Loose leads lie over the flight board of a toy quadcopter, inside its foam body. A cover must keep them off the soldered parts.

Datum: centre of the board, level with the seats of the cover's screws; nose at -y, z up.

- Board: 34 x 71 mm, top at z = 2.4.
- Four motor sockets, centred 16 mm out on the diagonals, 5.75 mm along the diagonal and 7.4 mm across it, tops at z = 9.4. Their plugs go in from above with the cover on.
- Lamp socket: 5.9 x 4.5 mm at (4.5, -31.7), top at z = 8.4; plugged in by hand, also with the cover on.
- A 1.1 mm aerial stands up at (-8, 27).
- Two 2 mm screws at (±21, 0).
- The board's switches carry 5 A in the hover and need air.
- Room: 50 x 78 mm in plan.
- Quantity: 50,000 a year.

Nothing loads this cover, so it can be as thin as it moulds well: a PP box with 0.7 mm walls, 37 x 74 mm outside, about 0.8 mm clear of the board's edges at the rim. At 9.5 mm high, its roof comes level with the motor sockets, so their plugs enter at the surface.

Four windows of 6.8 x 8.4 mm leave about 0.5 mm round those sockets. The lamp's socket ends below the roof, so its window is wider, 16 x 6.6 mm, to let fingers guide the plug. Three barred slots let heat out, two of 28 x 11 mm and a front one only 5.9 mm wide, and the rear one also passes the aerial. Two lugs, 1 mm thick, take the screws. The walls lean 1 degree, and the windows shut off between core and cavity, so the mould opens straight.

Open slots would not keep the leads out: they would be 11 mm wide, the leads are only about 1 mm thick, and a loop that dropped through would meet the board 6.4 mm below the roof. So six bars, 1 mm wide, cross each slot from front to rear and leave gaps of about 3.1 mm. The lamp's lead runs the same way, and a loop of it could still slip edgewise into a gap 11 mm long: bent to a radius of 3 mm, a 1 mm lead needs 8 mm to double back. A rail of the same width therefore runs along the middle slot and the rear one, and the front slot stops 1 mm behind the lamp's window, so that no gap in the slots is longer than 7 mm. The aerial passes with 0.7 mm to spare. About 500 mm² stays open for the heat, 60% of what bare slots would give.

The model in CadQuery (millimetres):

```python
"""Hub cover."""

import cadquery as cq

DRAFT = 1
SCREW_CLEARANCE = 2.2
HUB_COVER, HUB_COVER_WALL, HUB_COVER_ROUND = (37, 74, 9.5), 0.7, 4
HUB_COVER_SCREW_X, HUB_COVER_LUG, PLUG_WINDOW = 21, (4.6, 1), (8.4, 6.8)
VENT, VENT_PITCH, LAMP_WINDOW = (28, 11), 27, (16, 6.6)
VENT_BAR, VENT_BARS, VENT_RAILS = 1, 6, (0, 25)  # width and number of the bars across each slot; y of the rails along them, clear of the aerial
MOTOR_SOCKET_X = 16.5  # of the sockets' pins, out along each diagonal
CONNECTORS = {  # poles, pitch, pin, hole; the socket's length, width and height, and its middle from the pins; mated height
    "motor": (2, 2.5, 0.64, 1, 7.4, 5.75, 7, 0.5, 9.8),  # JST XH
    "balance": (3, 2.5, 0.64, 1, 9.9, 5.75, 7, 0.5, 9.8),  # JST XH
    "lamp": (2, 2, 0.5, 0.75, 5.9, 4.5, 6, 0.55, 8),  # JST PH
    "camera": (4, 2, 0.5, 0.75, 9.9, 4.5, 6, 0.55, 8),  # JST PH
    "pod": (2, 1.5, 0, 0, 5, 3.4, 7, 0, 10),  # in line, between arm and motor
    "power": (2, 5, 0, 0, 10.2, 5.2, 12, 0, 20)}  # XT30, in line
LAMP_SOCKET_AT = (4.5, -32.2)


def level(z):
    return cq.Workplane("XY", origin=(0, 0, z))


HUB_COVER_SCREWS = [(side * HUB_COVER_SCREW_X, 0) for side in (1, -1)]


def hub_cover_body(wall):
    """The hub cover's outside, or with a wall the room in it."""
    width, length, height = HUB_COVER
    outline = (
        cq.Sketch()
        .rect(width - 2 * wall, length - 2 * wall)
        .vertices()
        .fillet(HUB_COVER_ROUND - wall)
    )
    return (
        cq.Workplane("XY")
        .placeSketch(outline)
        .extrude(height - wall, taper=DRAFT)
        .faces(">Z")
        .edges()
        .fillet(1.2 - wall)
    )


def make_hub_cover():
    """. The plugs of the motors and the lamp go in through it."""
    lugs = (
        cq.Workplane("XY")
        .slot2D(2 * HUB_COVER_SCREW_X + HUB_COVER_LUG[0], HUB_COVER_LUG[0])
        .pushPoints(HUB_COVER_SCREWS)
        .circle(SCREW_CLEARANCE / 2)
        .extrude(HUB_COVER_LUG[1])
    )
    cover = hub_cover_body(0).union(lugs).cut(hub_cover_body(HUB_COVER_WALL))

    top = HUB_COVER[2]
    depth = 2 * HUB_COVER_WALL  # well into the room
    lamp_y = LAMP_SOCKET_AT[1] + CONNECTORS["lamp"][7]

    vents = level(top).rarray(1, VENT_PITCH, 1, 3).slot2D(*VENT).extrude(-depth)
    bars = (  # bars and rails keep loose leads out
        level(top)
        .rarray((VENT[0] + VENT_BAR) / (VENT_BARS + 1), 1, VENT_BARS, 1)
        .rect(VENT_BAR, HUB_COVER[1])
        .extrude(-depth)
    )
    rails = (
        level(top)
        .pushPoints([(0, y) for y in VENT_RAILS])
        .rect(HUB_COVER[0], VENT_BAR)
        .extrude(-depth)
    )
    # The front slot stops a bar's width behind the lamp's window
    front = (
        level(top)
        .center(0, lamp_y + LAMP_WINDOW[1] / 2 + VENT_BAR - VENT[1] / 2)
        .rect(HUB_COVER[0], VENT[1])
        .extrude(-depth)
    )
    vents = vents.cut(bars).cut(rails).cut(front)

    plug_windows = (
        level(top)
        .polarArray(MOTOR_SOCKET_X - CONNECTORS["motor"][7], 45, 360, 4)
        .rect(*PLUG_WINDOW[::-1])
        .extrude(-depth)
        .edges("|Z")
        .fillet(0.5)
    )
    lamp_window = (
        level(top)
        .center(LAMP_SOCKET_AT[0], lamp_y)
        .rect(*LAMP_WINDOW)
        .extrude(-depth)
        .edges("|Z")
        .fillet(1)
    )
    return cover.cut(vents).cut(plug_windows).cut(lamp_window)


result = make_hub_cover()
```
